Inside the 105 mm drum of a desk robot arm, this plate holds the servo that turns the arm and supports the bearing above it. Taking the ears' upper face as zero and the turning axis as centre, the bearing's outer ring (56 to 62 mm across) stands at 9.5 mm with up to 22 N on one side, while a hub flange 53 mm across turns between 8 and 9.5 mm. The servo runs warm and stalls at 1.08 N m; its case is 40.5 x 20 mm with the middle 10 mm off the shaft, its ears have four 4.5 mm holes on 48 x 10 mm and, on top of each ear, a middle rib 1.5 mm wide and 2.5 mm high that runs 3.5 mm out from the case, and the hub must be able to shift it into line before it is fixed, while four 2.9 mm screws on a 44 mm radius hold the plate to pillars and six more, at 19.5 mm radius, are driven from below through it, 30 plates a year.

PETG, because the servo warms the plate, printed flat with the bearing's side up.

The plate is 9.5 mm thick, the distance from ears to bearing. A well 59 mm across and 2.5 mm deep leaves a rim that touches only the outer 1.5 mm of the bearing's ring, and clears the turning flange by 1 mm.

The servo's window is 41.7 x 21.2 mm, which leaves 0.6 mm on every side. The servo can therefore follow the hub before 2.9 mm screws in 2.3 mm pilots fix its ears. A tight window would force the shaft out of line. The window's far end breaks the bearing's rim for 21 mm. The steel ring bridges that: as a plain bar of 3 x 6 mm, with all 22 N in the middle of the gap, it is bent with about 6 N/mm².

Four arms, 11 mm wide, run out from a 68 mm disc to the pillars. Their ends reach 52.3 mm from the axis, so the drum centres the plate. Five 7 mm holes pass the screwdriver; the sixth screw is reached through the servo's window.

CAD program (CadQuery, mm):

```python
"""Servo plate. The base servo hangs under it, and the bearing's outer ring stands on its rim."""

from math import cos, hypot, radians, sin
import cadquery as cq

LEAD_IN = 0.4
GAP = 0.5  # room under the servo
SLIP = 0.2  # between the arms' ends and the drum
M3_HOLE = 3.4
PILOT_29 = 2.3  # for tapping screws 2.9
SERVO_L, SERVO_W = 40.5, 20
SERVO_MID = 10  # from the shaft to the middle of the case
SERVO_BELOW = 28.5
EAR_SPAN = 54
EAR_PITCH = 48
EAR_ROW = 10
RIB_L = 3.5
RIB_W = 1.5
WINDOW_PLAY = 0.6
DRUM_D, DRUM_H = 110, 46
DRUM_WALL = 2.5
BASE_SERVO_Z = GAP + SERVO_BELOW
BEARING_D = 62
BEARING_W = 6
BEARING_LIP = 1.5
BEARING_Z = DRUM_H - BEARING_LIP - BEARING_W
DECK_SCREW_R = 44
DECK_ARM_W = 11
SERVO_PLATE_D, SERVO_PLATE_T, SERVO_PLATE_WELL, DRIVER_HOLE = 68, BEARING_Z - BASE_SERVO_Z, 2.5, 7
HUB_SCREW_R = 19.5


def polar(r, angle, start=(0, 0)):
    return (start[0] + r * cos(radians(angle)), start[1] + r * sin(radians(angle)))


EAR_HOLES = [(SERVO_MID + i * EAR_PITCH / 2, j * EAR_ROW / 2) for i in (-1, 1) for j in (-1, 1)]
DECK_SCREWS = [polar(DECK_SCREW_R, 45 + 90 * k) for k in range(4)]
HUB_SCREWS = [polar(HUB_SCREW_R, 60 * k) for k in range(6)]


def servo_window(height, play=WINDOW_PLAY):
    """Room for a standard servo's case and the ribs on its ears, about its shaft."""
    middle = cq.Workplane("XY", origin=(SERVO_MID, 0, 0))
    case = middle.rect(SERVO_L + play, SERVO_W + play).extrude(height)
    ribs = (
        cq.Workplane("XY", origin=(SERVO_MID, 0, 0))
        .rect(SERVO_L + 2 * RIB_L + play, RIB_W + play)
        .extrude(height)
    )
    return case.union(ribs)


def spider(d, height):
    """A disc with four arms, whose ends centre it in the drum."""
    reach = DRUM_D / 2 - DRUM_WALL - SLIP
    return (
        cq.Workplane("XY")
        .circle(d / 2)
        .extrude(height)
        .union(cq.Workplane("XY").rect(DRUM_D, DECK_ARM_W).extrude(height))
        .union(cq.Workplane("XY").rect(DECK_ARM_W, DRUM_D).extrude(height))
        .intersect(cq.Workplane("XY").circle(reach).extrude(height))
        .edges("|Z")
        .filter(lambda e: hypot(e.Center().x, e.Center().y) < reach - 1)
        .fillet(3)
        .rotate((0, 0, 0), (0, 0, 1), 45)
    )


ear_pad = (
    cq.Workplane("XY", origin=(SERVO_MID, 0, 0))
    .rect(EAR_SPAN + 2, SERVO_W + 10)
    .extrude(SERVO_PLATE_T)
    .edges("|Z")
    .fillet(5)
)
plate = (
    spider(SERVO_PLATE_D, SERVO_PLATE_T)
    .union(ear_pad)
    .faces("<Z")
    .edges()
    .chamfer(LEAD_IN)
)
plate = (
    plate.faces(">Z")
    .workplane(origin=(0, 0, 0))
    .hole(BEARING_D - 2 * BEARING_LIP, SERVO_PLATE_WELL)
)
# The window is wide: the hub centres the servo before its screws go in
plate = plate.cut(servo_window(SERVO_PLATE_T, 2 * WINDOW_PLAY))
for places, d in ((EAR_HOLES, PILOT_29), (DECK_SCREWS, M3_HOLE), (HUB_SCREWS, DRIVER_HOLE)):
    plate = plate.cut(cq.Workplane("XY").pushPoints(places).circle(d / 2).extrude(SERVO_PLATE_T))

result = plate
```
